- Carries a robot's forearm from the elbow joint and turns the line of the arm through 90°.
- Datum: the point where the joint axis z crosses the forearm axis x.
- Joint: a 97 mm spigot enters 8 mm from an end face at z 55. It has 24 radial M3 threads 4.2 mm below that face, the first at 7.5° from x, and a 3 mm pin 3 mm below it, at 180° from x. An 8 mm wide sealing band runs round it on 104 mm.
- Forearm: a tube of 82 mm that starts at x 76, bored to 76 mm for 31 mm. It is bonded on, and held by six M3 screws 4.5 mm from its end, two of them in line with z.
- The wiring harness runs through from joint to tube.
- The joint's housing is 108 mm across and turns just beyond z 55.
- Peak load 288 N m, in any direction. IP54.
- Yearly need: 400.

Nothing is driven inside this part, so it can be a closed, smooth elbow with no cap. A tapering curved tube can't be turned, and 400 a year doesn't repay a steel die. It is sand cast in A356 round a curved core, which is held through both open ends.

The outside shrinks from 106 to 82 mm through the quarter turn, so it meets the tube flush and the joint's housing within 1 mm. The wall is 5 mm in the middle and thickens to 6.5 and 8 mm at the ends, where the socket and the spigot are machined.

The spigot for the tube is 75.9 mm across, 30 mm long and bored 66 mm. There 288 N m gives 288,000 / 18,400 = 16 MPa. The socket's 3.5 mm lip, with about a third of its ring taken by screw holes, sees about 16 MPa.

The 66 mm bore leaves the harness a wide path without edges in the bend.

The part in CadQuery (millimetres):

```python
"""Elbow bend."""

from math import cos, radians, sin
import cadquery as cq

BOND = 0.1
EDGE = 0.5  # lead-in chamfer
PITCH = {2: 0.4, 3: 0.5, 4: 0.7, 5: 0.8, 6: 1, 8: 1.25}
CLEARANCE = {2: 2.4, 3: 3.4, 4: 4.5, 5: 5.5, 6: 6.6, 8: 9}
ELBOW_OFFSET = 122
FORE_TUBE_D = 82
LAP_WALL = 3
TUBE_LAP = 30
FITTING_WALL = 5
TUBE_SCREWS, TUBE_SCREW_M, TUBE_SCREW_AT = 6, 3, 4.5
BEND_END = 76
BEND_PIVOT, BEND_WALL = 58, 5
KEY_NOTCH = (3.04, 5)

# The elbow joint's sizes
ELBOW_D, ELBOW_NECK, ELBOW_BAND, ELBOW_SOCKET = 108, 67, 8, 97
ELBOW_GROOVE = ELBOW_D - 4
SEAM_SCREWS, SEAM_M = 24, 3
SEAM_AT = ELBOW_BAND / 2 + 0.2

BEND_SOCKET = ELBOW_OFFSET - ELBOW_NECK  # z of the socket's end face
BEND_BORE = FORE_TUBE_D - 2 * (LAP_WALL + FITTING_WALL)


def bend_sweep(room=False):
    """The tapering quarter turn from the elbow joint's axis (z) to the forearm's (x), or the room inside it."""
    top, steps = BEND_SOCKET - ELBOW_BAND, 6
    r0, r1 = ELBOW_D / 2 - 1, FORE_TUBE_D / 2
    wires = []
    for k in range(steps + 1):
        t = k / steps
        ease = t * t * (3 - 2 * t)
        r, arm = r0 + (r1 - r0) * ease, BEND_PIVOT + (top - BEND_PIVOT) * ease
        ends = (r0 - ELBOW_SOCKET / 2 + 2) * (1 - t) + (r1 - BEND_BORE / 2) * t
        wall = ends + (BEND_WALL - ends) * 4 * t * (1 - t)
        c, s = cos(radians(90 * t)), sin(radians(90 * t))
        plane = cq.Plane(origin=(BEND_PIVOT - arm * c, 0, top - arm * s), xDir=(c, 0, s), normal=(-s, 0, c))
        wires.append(cq.Workplane(plane).circle(r - wall * room).val())
    return cq.Workplane(obj=cq.Solid.makeLoft(wires))


def socket_ring():
    """The outer half of a seam, from the band's groove over its end face to the socket's floor."""
    outer, inner = ELBOW_GROOVE / 2, ELBOW_SOCKET / 2
    floor = BEND_SOCKET - ELBOW_BAND
    return (
        cq.Workplane("XZ")
        .polyline([
            (outer, floor),
            (outer, BEND_SOCKET),
            (inner + EDGE, BEND_SOCKET),
            (inner, BEND_SOCKET - EDGE),
            (inner, floor),
        ])
        .close()
        .revolve(360, (0, 0, 0), (0, 1, 0))
    )


def key_notch():
    """Cuts through the socket's lip, from its end face"""
    width, depth = KEY_NOTCH
    return (
        cq.Workplane("XY", origin=(-(ELBOW_GROOVE + ELBOW_SOCKET) / 4, 0, BEND_SOCKET))
        .box((ELBOW_GROOVE - ELBOW_SOCKET) / 2 + 1, width, 2 * depth)
    )


def lap():
    """The spigot that is bonded into a link tube, and the collar behind its shoulder"""
    r = (FORE_TUBE_D - 2 * LAP_WALL - BOND) / 2
    end = BEND_END + TUBE_LAP
    return (
        cq.Workplane("XZ")
        .polyline([
            (BEND_PIVOT, BEND_BORE / 2),
            (BEND_PIVOT, FORE_TUBE_D / 2),
            (BEND_END, FORE_TUBE_D / 2),
            (BEND_END, r),
            (end - 1, r),
            (end, r - 1),
            (end, BEND_BORE / 2),
        ])
        .close()
        .revolve(360, (0, 0, 0), (1, 0, 0))
    )


def socket_holes():
    """Countersunk clearance holes through the socket's lip"""
    r, sink = CLEARANCE[SEAM_M] / 2, (2.24 * SEAM_M + 0.4) / 2
    end = -(ELBOW_GROOVE - ELBOW_SOCKET) / 2 - 0.6
    tool = (
        cq.Workplane("XY")
        .polyline([(1.2, 0), (1.2, sink + 1.2), (r - sink, r), (end, r), (end, 0)])
        .close()
        .revolve(360, (0, 0, 0), (1, 0, 0))
        .val()
    )
    return (
        cq.Workplane("XY", origin=(0, 0, BEND_SOCKET - SEAM_AT))
        .polarArray(ELBOW_GROOVE / 2, 180 / SEAM_SCREWS, 360, SEAM_SCREWS)
        .eachpoint(lambda loc: tool.moved(loc), useLocalCoordinates=True)
    )


def lap_holes():
    """Threaded holes through the spigot"""
    depth = FITTING_WALL + 0.6
    tool = cq.Workplane("YZ", origin=(-depth, 0, 0)).circle(TUBE_SCREW_M / 2).extrude(depth + 0.1).val()
    return (
        cq.Workplane("YZ", origin=(BEND_END + TUBE_SCREW_AT, 0, 0))
        .polarArray(FORE_TUBE_D / 2 - LAP_WALL, 90, 360, TUBE_SCREWS)
        .eachpoint(lambda loc: tool.moved(loc), useLocalCoordinates=True)
    )


result = (
    bend_sweep()
    .cut(bend_sweep(room=True))
    .union(socket_ring())
    .cut(key_notch())
    .union(lap())
    .cut(socket_holes())
    .cut(lap_holes())
)
```
